Two outlet valves in our small vacuum pump need something to limit their reeds. Each reed is a strip of spring steel, 0.127 mm thick and 7 mm wide, lying on a flat seat over a 4 mm port. Measured from the port's centre along the reed, the reed is free to bend up to 6.5 mm. An M3 thread stands in the seat at 10.5 mm, and a straight wall crosses the seat at 14.1 mm. The seat lies in a groove, only 9 mm wide in the narrower valve.

The part holds the reed's root flat and lets the reed rise 0.7 mm at most over the port's centre. The reed beats under 60 times a second, and one bar on the port pushes with 1.3 N. The part must not turn while its screw is tightened. It lives in clean mineral oil. We need 8,000 a year.

One hole, one bend and 8,000 pieces a year make this a stamping. Mild steel DC01 is enough, since the oil keeps rust away and the load is small: 1.3 x 6.5 = 8.5 N mm on a strip 7 mm wide and 1.21 mm thick gives about 5 MPa.

The root is flat up to 4 mm from the screw's axis, so it clamps the reed right to where bending may begin. From there the tongue rises at 6°. Over the port's centre its underside is 6.25 x tan 6° + 0.01 = 0.67 mm up. The tongue is as wide as the reed, which leaves 1 mm to each side in the narrower groove.

The tail is square and lies 0.1 mm from the wall. Its corners reach 4.7 mm from the screw's axis and the wall stands at 3.6, so even with the play in its hole it turns about 4° at most. Tumbling takes off the burrs that would mark the reed.

The model, in FreeCAD:

```python
"""Reed stop.

The origin lies on the screw's axis, at the underside of the root, which rests on the reed.
X runs toward the port, whose centre is at x = REED_L; Z points away from the seat.
OUTLET and REED_BOLT_X count from the axis of the pump's shaft.
"""

import FreeCAD as App
import Part
from FreeCAD import Vector

OUTLET = (9.5, 19)
REED_BOLT_X = -1
REED_L = OUTLET[0] - REED_BOLT_X
REED_W = 7
REED_HOLE = 3.2
REED_ROOT = 4
REED_LIFT = 6
REED_CORNER = 0.6
SHEET_T, SHEET_BEND = 1.21, 1.2


def reed_root():
    """The clamped end of the stop; the reed's has the same outline."""
    root = Part.makeBox(REED_ROOT + REED_W / 2, REED_W, SHEET_T,
                        Vector(-REED_W / 2, -REED_W / 2, 0))
    corners = [e for e in root.Edges
               if e.CenterOfMass.x < 0 and abs(e.CenterOfMass.z - SHEET_T / 2) < 1e-6]
    root = root.makeFillet(REED_CORNER, corners)
    return root.cut(Part.makeCylinder(REED_HOLE / 2, SHEET_T))


STOP_TONGUE = REED_L - REED_ROOT

root = reed_root()
hinge = Vector(REED_ROOT, 0, SHEET_T + SHEET_BEND)
hinge_dir = Vector(0, -1, 0)
end_face = max(root.Faces, key=lambda f: f.CenterOfMass.x)
bend = end_face.revolve(hinge, hinge_dir, REED_LIFT)

tip_x = REED_ROOT + STOP_TONGUE
sides = Part.makePolygon([
    Vector(tip_x, REED_W / 2, 0),
    Vector(REED_ROOT, REED_W / 2, 0),
    Vector(REED_ROOT, -REED_W / 2, 0),
    Vector(tip_x, -REED_W / 2, 0),
])
tip = Part.Arc(
    Vector(tip_x, -REED_W / 2, 0),
    Vector(tip_x + REED_W / 2, 0, 0),
    Vector(tip_x, REED_W / 2, 0),
).toShape()
tongue = Part.Face(Part.Wire(sides.Edges + [tip])).extrude(Vector(0, 0, SHEET_T))
tongue.rotate(hinge, hinge_dir, REED_LIFT)

result = root.fuse([bend, tongue]).removeSplitter()
Part.show(result)
```
